- Rod of a hydraulic cylinder that pulls on a robot's arm with up to 38 kN and never pushes.
- Measured from the cylinder's rear pin: the barrel is free inside from 40 to 338 mm.
- Piston: 50 mm long, M24 × 2, blind thread 31 mm deep.
- Front eye: its face is 85 mm short of its pin; M24 × 2, 32 mm deep.
- The two pins stand between 563 and 764 mm apart. If the arm overruns its stop, add up to 30 mm at the long end.
- Seal, bush and wiper in the head are made for a 36 mm rod.
- Cycle about six seconds, three shifts; dust outside, oil inside.
- Make 1,500 a year.

The shank's length follows from both ends of the stroke. At 383 mm, the piston's back stays about 5 mm off the barrel's floor with the pins 563 apart, and its front has 42 mm left at 764. That covers the 30 mm overrun.

Both ends are M24 × 2 threads with a 21 mm undercut, so that the 36 mm shoulders seat squarely on piston and eye. The undercut is the weakest place: 38,000 / 346 mm² = 110 MPa, which quenched and tempered 42CrMo4 carries well. As the rod is only pulled, buckling doesn't matter; 36 mm is the seals' size.

The shank tapers slightly over its last 3 mm at each end, so the seals aren't cut as the rod goes in. Both ends are turned and threaded, then the shank is turned against the centre, ground and hard-chromed, because it slides through seals all day with dust about.

The part in build123d (millimetres):

```python
"""Piston rod, upright along z: z = 0 is the shoulder that seats on the piston, and the front eye's end is up."""

import math
from collections import namedtuple
from build123d import *

FORE = (1, 0, 0)
LEFT = (0, 1, 0)
UP = (0, 0, 1)
Seat = namedtuple("Seat", "name at way d depth inner length r along solid lead", defaults=(0, None, None, None, False, False))
LEAD_IN, LEAD_ANGLE = 0.8, 30  # chamfer at the mouth of a seat with `lead`
Groove = namedtuple("Groove", "name at way bore d width outside", defaults=(False,))
COARSE = {3: 0.5, 4: 0.7, 5: 0.8, 6: 1, 8: 1.25, 10: 1.5, 12: 1.75, 16: 2, 20: 2.5, 24: 3}
POINT = 118  # drill point


def facing(at, way, along=None):
    """The plane through `at` that looks toward `way`; its x is the part's x, or y if it looks along x."""
    way = Vector(way).normalized()
    x = Vector(along or (LEFT if abs(way.X) > 0.8 else FORE))
    return Plane(at, x_dir=x - way * x.dot(way), z_dir=way)


def pitch_of(holes):
    return holes.pitch or COARSE[holes.d]


def tap_drill(holes):
    """Diameter and depth of the hole under a thread."""
    return round(holes.d - pitch_of(holes) + 0.01, 1), holes.depth + 3 * pitch_of(holes)


ROD_D = 36
ROD_LENGTH = 383
ROD_THREAD = 28


def outline(points, plane=Plane.XY, radius=0):
    """A polygon; a point's third number, or `radius`, rounds its corner."""
    with BuildSketch(plane) as sketch:
        area = sum(a[0] * b[1] - b[0] * a[1] for a, b in zip(points, [*points[1:], points[0]]))
        Polygon(*[p[:2] for p in (points if area > 0 else points[::-1])], align=None)
        for p in points:
            if r := p[2] if len(p) > 2 else radius:
                fillet(sketch.vertices().sort_by_distance((*p[:2], 0))[0], r)
    return sketch.sketch


def spin(profile, at=(0, 0, 0), way=UP, mode=Mode.ADD, seam=None):
    """Revolves a half section (radius, height) about the line through `at`."""
    plane = facing(at, way, seam)
    revolve(outline(profile, Plane(at, x_dir=plane.x_dir, z_dir=-plane.y_dir)), Axis(at, way), mode=mode)


def sleeve(bore, d, z0, z1, edge=0):
    """Half section of a plain ring or pin with chamfered edges."""
    a, b = bore / 2, d / 2
    if not edge:
        return [(a, z0), (b, z0), (b, z1), (a, z1)]
    inside = [(a + edge, z1), (a, z1 - edge), (a, z0 + edge), (a + edge, z0)] if bore else [(0, z1), (0, z0)]
    return [(b - edge, z0), (b, z0 + edge), (b, z1 - edge), (b - edge, z1), *inside]


def seat_tool(seat, stock=0):
    """What a seat takes away; with stock, the same cut held back by that much at floor and sides."""
    plane = facing(seat.at, seat.way, seat.along).offset(stock)
    with BuildPart() as tool:
        with BuildSketch(plane):
            if not seat.length:
                Circle(seat.d / 2 - stock)
            elif seat.r:
                RectangleRounded(seat.length - 2 * stock, seat.d - 2 * stock, seat.r - stock)
            else:
                SlotOverall(seat.length - 2 * stock, seat.d - 2 * stock)
        extrude(amount=seat.depth)
        if seat.lead and not stock:
            low = seat.depth - 2 * LEAD_IN / math.tan(math.radians(LEAD_ANGLE))
            spin([(0, low), (seat.d / 2 - LEAD_IN, low), (seat.d / 2 + LEAD_IN, seat.depth), (0, seat.depth)], seat.at, seat.way)
    return tool.part


def hole_tool(holes):
    r, cone = holes.d / 2, 1 / math.tan(math.radians(POINT / 2))
    profile = [(0, 0.5), (r, 0.5), (r, -holes.depth)]
    if holes.kind == "tap":
        d, depth = tap_drill(holes)
        profile += [(d / 2, -holes.depth), (d / 2, -depth), (0, -depth - cone * d / 2)]
    else:
        profile += [(0, -holes.depth - (0 if holes.kind == "flat" else cone * r))]
    with BuildPart() as tool:
        spin(profile)
    return tool.part


def machine(features):
    """Cuts seats, grooves and hole patterns from the piece that is being built."""
    for feature in features:
        if isinstance(feature, Seat):
            add(seat_tool(feature), mode=Mode.SUBTRACT)
        elif isinstance(feature, Groove):
            spin(sleeve(feature.bore, feature.d, -feature.width, 0), feature.at, feature.way, Mode.SUBTRACT)
        else:
            tool = hole_tool(feature)
            with Locations(*[facing(p, feature.way) for p in feature.spots]):
                add(tool, mode=Mode.SUBTRACT)


ROD_PROFILE = [(0, -ROD_THREAD), (10.5, -ROD_THREAD), (12, 1.5 - ROD_THREAD), (12, -4), (10.5, -4), (10.5, 0), (ROD_D / 2 - 1, 0), (ROD_D / 2, 3), (ROD_D / 2, ROD_LENGTH - 3), (ROD_D / 2 - 1, ROD_LENGTH),
               (10.5, ROD_LENGTH), (10.5, ROD_LENGTH + 4), (12, ROD_LENGTH + 4), (12, ROD_LENGTH + ROD_THREAD - 1.5), (10.5, ROD_LENGTH + ROD_THREAD), (0, ROD_LENGTH + ROD_THREAD)]
profile = ROD_PROFILE
cuts = ()

with BuildPart() as piece:
    spin(profile)
    machine(cuts)

result = piece.part
```
